The control units of a delivery robot, about 5 kg, need one carrier that is wired on the bench and lifted in whole. Positions are x across and y aft, in mm, from one point on the centreline. It stands on M4 rubber mounts at (±92, −222) and (±92, 141). M4 screws hold five units at x −125, −85, −45, −9.5 and 75, each at y −208 and −88; a radio at (114, −47) and (114, 23); converters at x −122 and −64, y 59 and 133; a rail at (−115, −12) and (45, −12); and a 60 mm fan centred on (4, 92), at (29, 117) and (−21, 67). A board sits on pressed-in M3 standoffs at (94 ± 45, 92 ± 31). Cables drop between the rows. A moving belt surrounds it: keep within x ±160, y −250 to 165. Dry; 200 a year.

Everything bolts to one flat face, so a flat plate is enough. I take 4 mm aluminium 5052, laser-cut: about 1.1 kg where steel would be 3.3, and it spreads the heat of the drives. Four millimetres also gives an M4 thread more than five turns, so units screw straight in and nobody has to hold nuts underneath.

The plate is 300 mm wide and runs from y −232 to 150, inside the belt's limits, with R8 corners. The mounts get 4.5 mm clearance holes, and the board's standoffs press into 4.2 mm holes.

The units form three rows. Between them, at y −69 and 43, I cut two round-ended slots, 164 x 18 mm, so each row's cables drop beside their own sockets. A 54 mm hole under the fan lets it draw air from below.

The model, in CadQuery:

```python
"""Electronics plate."""

import cadquery as cq

PLATE_W = 300
PLATE_FRONT = -232
PLATE_BACK = 150
PLATE_T = 4
MOUNTS = [(s * 92, y) for s in (1, -1) for y in (-222, 141)]
SERVO, COMPUTER, RADIO, CONVERTER, SONAR_UNIT = (32, 110, 72), (130, 110, 55), (70, 60, 24), (50, 64, 32), (25, 110, 55)
UNITS = {"Wheel drive": (SERVO, [(-125, -148), (-85, -148)]), "Servo drive": (SERVO, [(-45, -148)]), "Computer": (COMPUTER, [(75, -148)]), "Wireless unit": (RADIO, [(114, -12)]),
         "Converter 24 V": (CONVERTER, [(-122, 96)]), "Converter 12 V": (CONVERTER, [(-64, 96)]), "Sonar unit": (SONAR_UNIT, [(-9.5, -148)])}
EAR = 10
RAIL_AT = (-35, -12)
RAIL_SCREW_X = 80
FAN_AT = (4, 92)
FAN_SIDE = 60
FAN_SCREW = 25
POWER_BOARD_AT = (94, 92)
POWER_BOARD_HOLES = (90, 62)
PLATE_SLOT, FRONT_SLOT, REAR_SLOT = (164, 18), -69, 43
CLEAR = {3: 3.4, 4: 4.5, 5: 5.5, 6: 6.6, 8: 9, 10: 11}  # clearance holes


def grid_of(size):
    return [(a * size[0] / 2, b * size[1] / 2) for a in (-1, 1) for b in (-1, 1)]


def ears(size, at=(0, 0)):
    return [(at[0], at[1] + s * (size[1] + EAR) / 2) for s in (1, -1)]


UNIT_SCREWS = [p for size, places in UNITS.values() for at in places for p in ears(size, at)]
RAIL_SCREWS = [(RAIL_AT[0] + s * RAIL_SCREW_X, RAIL_AT[1]) for s in (1, -1)]
FAN_SCREWS = [(FAN_AT[0] + s * FAN_SCREW, FAN_AT[1] + s * FAN_SCREW) for s in (1, -1)]
POWER_BOARD_POSTS = [(POWER_BOARD_AT[0] + x, POWER_BOARD_AT[1] + y) for x, y in grid_of(POWER_BOARD_HOLES)]

result = (
    cq.Workplane("XY")
    .moveTo(0, (PLATE_FRONT + PLATE_BACK) / 2)
    .rect(PLATE_W, PLATE_BACK - PLATE_FRONT)
    .extrude(PLATE_T)
    .edges("|Z")
    .fillet(8)
    .faces(">Z")
    .workplane(origin=(0, 0, PLATE_T))
    .pushPoints([(0, FRONT_SLOT), (0, REAR_SLOT)])
    .slot2D(*PLATE_SLOT)
    .cutThruAll()
    .pushPoints([FAN_AT])
    .hole(FAN_SIDE - 6)
    .pushPoints(MOUNTS)
    .hole(CLEAR[4])
    .pushPoints(UNIT_SCREWS + RAIL_SCREWS + FAN_SCREWS)
    .hole(4)
    .pushPoints(POWER_BOARD_POSTS)
    .hole(4.2)
)
```
